- Job: the sliding post that carries the head of an arm-exercise machine and sets its height over 260 mm.
- Datum: the lower edge of the guide at the column's top; heights are from there.
- Guide: bore 14.39 mm, from 0 to 21. A fixed key in it, 4 mm wide, stands from 0 to 16 with its tip 5.24 mm from the axis.
- Above: a disc with a 14.5 mm socket, 14 mm deep, in which the rod is silver-brazed. Its cross axis is at 77 with the head down and at 337 with it up; the socket ends 6 mm below that axis.
- Below: column bore 16.6 mm. A piston 20 mm long with a 10 mm bore goes on the rod's lower end. A fixed post stands up to -344.
- At full height the rod must be stopped with about 80 mm still inside the column.
- Load: 74 N m of bending in one plane, at right angles to the key's side; 18 N m of twist.
- Indoors, wiped down. 200 a year.

Bending settles the material. 74 N m on a 14.29 mm bar is 74,000 / 286 = 259 MPa, so I take 42CrMo4, bought quenched and tempered, as bright bar. Only the lower end is turned down, to 9.96 mm over 20 mm for the piston, with an M5 thread in its end to hold it.

The keyway is 4.1 mm wide and 2 mm deep. It lies on the side where bending stress is near zero, so it costs little strength. Twist puts about 3.0 kN on the key's flank, some 115 MPa over 16 mm. The groove is 283 mm long, which covers the travel plus the key.

A 3 mm cross hole at the groove's lower end takes a stop pin, which meets the guide's underside with 80 mm of rod still inside. It runs in the same neutral plane. The rod is 411 mm long and chromed, because it slides and is wiped. Its top 14 mm stay bare, as silver braze takes poorly on chrome.

The model, in build123d:

```python
"""Column rod, drawn 5 mm above its lowest place. z is from the floor; the brief's datum is at COLUMN_TOP."""

from typing import NamedTuple
from build123d import *

COLUMN_TOP = 602
HEIGHT_KEY_W, HEIGHT_KEY_L, ROD_KEYWAY = 4, 16, 2  # DIN 6885, and the depth of its keyway in the rod
ROD_D = 14.287
HEIGHT_TRAVEL, HEIGHT_DOWN, ROD_OVERLAP, PISTON_L, PISTON_BORE = 260, 5, 60, 20, 10
TILT_Z = 684
ROD_SEAT_R = 6  # where a rod ends in its disc
ROD_STOP_Z = COLUMN_TOP - HEIGHT_TRAVEL + HEIGHT_DOWN
PISTON_TOP = ROD_STOP_Z - ROD_OVERLAP
ROD_BOTTOM = PISTON_TOP - PISTON_L
UP = (0, 0, 1)
ON_FLOOR = (Align.CENTER, Align.CENTER, Align.MIN)
PITCH = {3: 0.5, 4: 0.7, 5: 0.8, 6: 1, 8: 1.25, 10: 1.5, 12: 1.75}


class Bore(NamedTuple):
    """A hole of diameter d that starts at a point and goes one way: "drill", "ream" or "tap"."""
    d: float
    at: tuple
    way: tuple
    depth: float
    kind: str = "drill"
    sink: float = 0
    pitch: float = 0
    blind: bool = False

    @property
    def lead(self):
        return self.pitch or PITCH[self.d]

    @property
    def core(self):
        return round(self.d - self.lead + 0.01, 1)

    @property
    def core_depth(self):
        return self.depth + 3 * self.lead * self.blind


def drill(*bores):
    for b in bores:
        with Locations(Plane(b.at, z_dir=b.way)):
            Cylinder(b.d / 2, b.depth, align=ON_FLOOR, mode=Mode.SUBTRACT)
            if b.kind == "tap" and b.blind:
                Cylinder(b.core / 2, b.core_depth, align=ON_FLOOR, mode=Mode.SUBTRACT)
            if b.sink:
                Cone(b.sink / 2, 0, b.sink / 2, align=ON_FLOOR, mode=Mode.SUBTRACT)


def outline(*corners, plane=Plane.XY):
    """A face through corners (x, y), (x, y, radius) or (x, y, -chamfer)."""
    face = Face(Wire.make_polygon([c[:2] for c in corners]))
    for x, y, size in (c for c in corners if len(c) > 2):
        corner = [face.vertices().sort_by_distance((x, y, 0))[0]]
        face = face.fillet_2d(size, corner) if size > 0 else face.chamfer_2d(-size, -size, corner)
    return plane * (face if face.normal_at().Z > 0 else -face)


def oblong(length, width, angle=0):
    with BuildSketch() as shape:
        SlotOverall(length, width, angle)
    return shape.sketch


def turn(*corners):
    """Revolves the half section (r, z) about z."""
    revolve(outline(*corners, plane=Plane.XZ), Axis.Z)


ROD_KEYWAY_FLOOR = ROD_D / 2 - ROD_KEYWAY
ROD_END_HOLE = Bore(5, (0, 0, ROD_BOTTOM), UP, 12, "tap", blind=True)
ROD_STOP_HOLE = Bore(3, (0, ROD_D / 2, ROD_STOP_Z - 1.5), (0, -1, 0), ROD_D)


def rod_keyway():
    """It lies in the rod's neutral plane, and runs from the stop pin up past the key."""
    low, high = ROD_STOP_HOLE.at[2], COLUMN_TOP + HEIGHT_KEY_L + HEIGHT_DOWN + 1
    return Plane.XZ.offset(-ROD_KEYWAY_FLOOR) * Pos(0, (low + high) / 2) * oblong(high - low + HEIGHT_KEY_W + 0.1, HEIGHT_KEY_W + 0.1, 90)


r, spigot, top = ROD_D / 2, PISTON_BORE / 2 - 0.02, TILT_Z - ROD_SEAT_R
with BuildPart() as bar:
    turn((0, ROD_BOTTOM), (spigot, ROD_BOTTOM, -0.5), (spigot, PISTON_TOP), (r, PISTON_TOP), (r, top, -0.5), (0, top))
    extrude(rod_keyway(), ROD_KEYWAY, (0, 1, 0), mode=Mode.SUBTRACT)
    drill(ROD_END_HOLE, ROD_STOP_HOLE)

result = bar.part
```
